At the foot of a parking tower the lift chain turns round a wheel. We need the inner track on the gear's side, which keeps the rollers from being pushed inward through the half circle and just above it.

Datum: the wheel's axis and the chain's middle plane. The pins run at a radius of 601 mm and the rollers are 90 mm across, with treads 27.5 to 57.5 mm from the plane. The track's face lies at 554 mm. Above, it meets straight rails that start 220 mm over the axis, with the same face, 30 to 55 mm from the plane.

Drive blocks sweep through the track's plane within a radius of 507 mm. The gear turns behind it, from 65 mm. Supports reach its back face at most 272 mm apart. A roller presses with 10 kN. It is greased, outdoors. 60 a year.

Two things squeeze this track: the rollers outside and the drive blocks inside. A band from 520 to 554 mm in radius leaves the blocks 13 mm, and is still 34 mm deep against the push.

Between supports 272 mm apart, 10 kN bends it with 0.68 kN m. On a section 25 mm thick and 34 mm deep that is 141 MPa, which is little for wear steel of 450 HB. I choose that steel for its hard running edge.

The 25 mm of thickness matches the rails and ends 10 mm short of the gear. Straight legs of 218 mm carry the half circle up to the rails, with a joint of 2 mm left open.

It is laser-cut from plate in one piece, so no weld crosses the rollers' path. The inside stays fully open for the wheel.

The model, in FreeCAD:

```python
"""Inner turn. The inner track on the gear's side; the wheel passes through it.

Drawn upside down: the origin lies on the wheel's axis and y points down.
z = 0 is the face toward the chain, 30 mm from its middle plane, and z points to the gear.
"""

import FreeCAD as App
import Part
from FreeCAD import Vector

WHEEL_Z = 2970
INNER_RAIL_FOOT = 3190
CROWN_T = 25
CROWN_R = 554
TURN_IN_R = 520
TURN_JOINT = 2
TURN_LEG = INNER_RAIL_FOOT - TURN_JOINT - WHEEL_Z


def arch(radius, legs):
    """A half disc above the x axis that runs on straight below it."""
    arc = Part.Arc(Vector(radius, 0, 0), Vector(0, radius, 0), Vector(-radius, 0, 0))
    lines = Part.makePolygon([
        Vector(-radius, 0, 0),
        Vector(-radius, -legs, 0),
        Vector(radius, -legs, 0),
        Vector(radius, 0, 0),
    ])
    return Part.Face(Part.Wire([arc.toShape()] + lines.Edges))


outer = arch(CROWN_R, TURN_LEG).extrude(Vector(0, 0, CROWN_T))
inner = arch(TURN_IN_R, TURN_LEG).extrude(Vector(0, 0, CROWN_T))

result = outer.cut(inner)
Part.show(result)
```
